- Carries one driven wheel of a rail cart, its reducer, and a coupling to the far wheel.
- Datum: the wheel's middle; inboard is negative.
- Wheel sleeve: bore 90, 95 long, two keys 25 x 14 x 80. Washers reach to ±52.
- Shrunk spacers: bore 82, from 52 to 81 on both sides.
- Roller bearings: bore 80, from 81 to 139 on both sides, held by circlips 80 x 2.5.
- Shaft seal for 70, from -157 to -168. The outboard cover leaves room to 154.
- Reducer's hollow shaft: bore 50, from -210 to -420, key 14 x 9 x 160.
- Coupling hub: bore 48, from -420 to -490, key 14 x 9 x 63.
- Loads: 73 kN at the wheel; 2,000 N m; up to 7.2 kN of reducer reaction plus 140 kg of weight, both taken at -411.
- 60 a year.

Every hub has its own bore, so the shaft is a row of steps that fall from 90 mm at the wheel to 48 mm at the coupling. Each part slides over the smaller seats without scraping them. It is 637 mm long, turned on centres from quenched and tempered 42CrMo4, with ground seats. For that it has a 60-degree centre hole DIN 332 A 4 x 8.5 in each end, whose pilot keeps the tip of the lathe's centre clear. In a plain 90-degree cone, 6 mm wide and 3 mm deep, a 60-degree centre would bear only on its tip.

The wheel bends it with 36.7 kN x 0.11 m = 4 kN m. That is about 73 MPa with both keyseats at the outer fibres. The reducer's reaction and weight, 8.6 kN at 0.3 m from the inner bearing, can bend it the same way and add half their moment here, 1.3 kN m, which makes about 97 MPa in all.

The critical place is the shoulder at -210, where 70 mm drops to 50 mm. Reaction and weight give 8.6 kN x 0.2 m = 1.7 kN m there, or about 140 MPa, and the full torque adds 82 MPa of shear. So this shoulder has a ground 4 mm fillet, and the reducer's keyseat stops 35 mm short of it.

The spacers' seats end 2 mm before the bearings, so each bearing comes up against its spacer and not against the step in the shaft.

CAD program (CadQuery, mm):

```python
"""Drive shaft."""

import cadquery as cq

TRACK = 750
HUB_W = 96
SEAT_D = 90
SLEEVE_PRESS = 0.09
WASHER_T = 4
SEAT_END = HUB_W / 2 + WASHER_T
JOURNAL_D = 80
ROLLER_W = 58
JOURNAL_PRESS = 0.02
HUB_PRESS = {18: 0.025, 28: 0.04, 32: 0.04, 48: 0.05, 72: 0.06, 25: 0.02, 30: 0.02, 65: 0.03}  # by the bore: hubs, then the reducer's roller bearings (m6)
SPACER_BORE = 82
SPACER_PRESS = 0.05
SPACER_SHORT = 2
CLIP_D = 76.5
GROOVE_W = 2.65
SHAFT_END = 147
LAND_D = 70
HOLLOW_BORE = 50
COUPLING_BORE = 48
HOLLOW_PLAY = 0.08  # the output gear's grip on the hollow shaft takes up half of it
SHOULDER_R = 4  # at the root of the drive shaft's overhang, which the reducer and its arm bend
WHEEL_KEY, AXLE_KEY, COUPLING_KEY = (25, 14, 80, 9), (14, 9, 160, 5.5), (14, 9, 63, 5.5)
BOX_IN = 67
BOX_WALL = 14
BEARING_Z = BOX_IN + BOX_WALL
JOINT_Y = -420
HOLLOW_Z = (-90, 120)
COUPLING_L = 70
COUPLING_GAP = 3
COUPLING_Y = (JOINT_Y - HOLLOW_Z[0] + COUPLING_L + COUPLING_GAP, 330)


def stepped(start, steps, lead=1.0):
    """Outside of a shaft (radius, z), from z = start through steps (diameter, end), with a lead-in on each step."""
    points, below, z = [], 0, start
    for d, end in steps:
        edge = min(lead, abs(d - below) / 4)
        if d > below:
            points += [(below / 2, z), (d / 2 - edge, z), (d / 2, z + edge)]
        else:
            points += [(below / 2, z - edge), (below / 2 - edge, z), (d / 2, z)]
        below, z = d, end
    return points + [(below / 2, z - lead), (below / 2 - lead, z)]


def pressed(bore):
    return bore + HUB_PRESS[bore]


def key_floor(key, d):
    return d / 2 - key[3]


def key_pocket(key, d, z, turn=0):
    plane = cq.Plane(origin=(key_floor(key, d), 0, z), xDir=(0, 0, 1), normal=(1, 0, 0))
    return cq.Workplane(plane).slot2D(key[2], key[0]).extrude(key[1]).rotate((0, 0, 0), (0, 0, 1), turn)


SEAT_KEYS = [(WHEEL_KEY, SEAT_D, 0, turn) for turn in (0, 180)]
JOURNALS = [(JOURNAL_D + JOURNAL_PRESS, SPACER_SHORT - BEARING_Z), (SPACER_BORE + SPACER_PRESS, -SEAT_END), (SEAT_D + SLEEVE_PRESS, SEAT_END),
            (SPACER_BORE + SPACER_PRESS, BEARING_Z - SPACER_SHORT), (JOURNAL_D + JOURNAL_PRESS, SHAFT_END)]
CLIP_GROOVES = [-BEARING_Z - ROLLER_W - GROOVE_W, BEARING_Z + ROLLER_W]
REDUCER_Z = -JOINT_Y - TRACK  # the reducer's joint, along the near shaft
DRIVE_END = -COUPLING_Y[0] + COUPLING_GAP - TRACK
DRIVE_SHOULDER = REDUCER_Z + HOLLOW_Z[1]
AXLE_KEY_Z = DRIVE_SHOULDER - 35 - AXLE_KEY[2] / 2  # its keyseat ends well short of the shoulder
DRIVE_STEPS = [(pressed(COUPLING_BORE), DRIVE_END + COUPLING_L), (HOLLOW_BORE - HOLLOW_PLAY, DRIVE_SHOULDER), (LAND_D, -SHAFT_END), *JOURNALS]
DRIVE_KEYS = [*SEAT_KEYS, (AXLE_KEY, HOLLOW_BORE, AXLE_KEY_Z), (COUPLING_KEY, COUPLING_BORE, DRIVE_END + COUPLING_L / 2)]
CENTRE_HOLE = [(0, 7.4), (2, 6.2), (2, 3.9), (4.25, 0)]  # radius, depth: DIN 332 A 4 x 8.5, a 60-degree cone with a pilot

# A shaft with a centre hole in each end
profile = [
    *[(r, DRIVE_END + depth) for r, depth in CENTRE_HOLE],
    *stepped(DRIVE_END, DRIVE_STEPS)[1:],
    *[(r, SHAFT_END - depth) for r, depth in reversed(CENTRE_HOLE)],
]
shaft = cq.Workplane("XZ").polyline(profile).close().revolve(360, (0, 0), (0, 1))

# Fillet at the root of the shoulder
reach = HOLLOW_BORE / 2 + 1
shaft = shaft.edges(
    cq.selectors.BoxSelector(
        (-reach, -reach, DRIVE_SHOULDER - 0.5), (reach, reach, DRIVE_SHOULDER + 0.5), boundingbox=True
    )
).fillet(SHOULDER_R)

for z in CLIP_GROOVES:
    shaft = shaft.cut(cq.Workplane("XY", origin=(0, 0, z)).circle(JOURNAL_D).circle(CLIP_D / 2).extrude(GROOVE_W))

for key in DRIVE_KEYS:
    shaft = shaft.cut(key_pocket(*key))

result = shaft
```
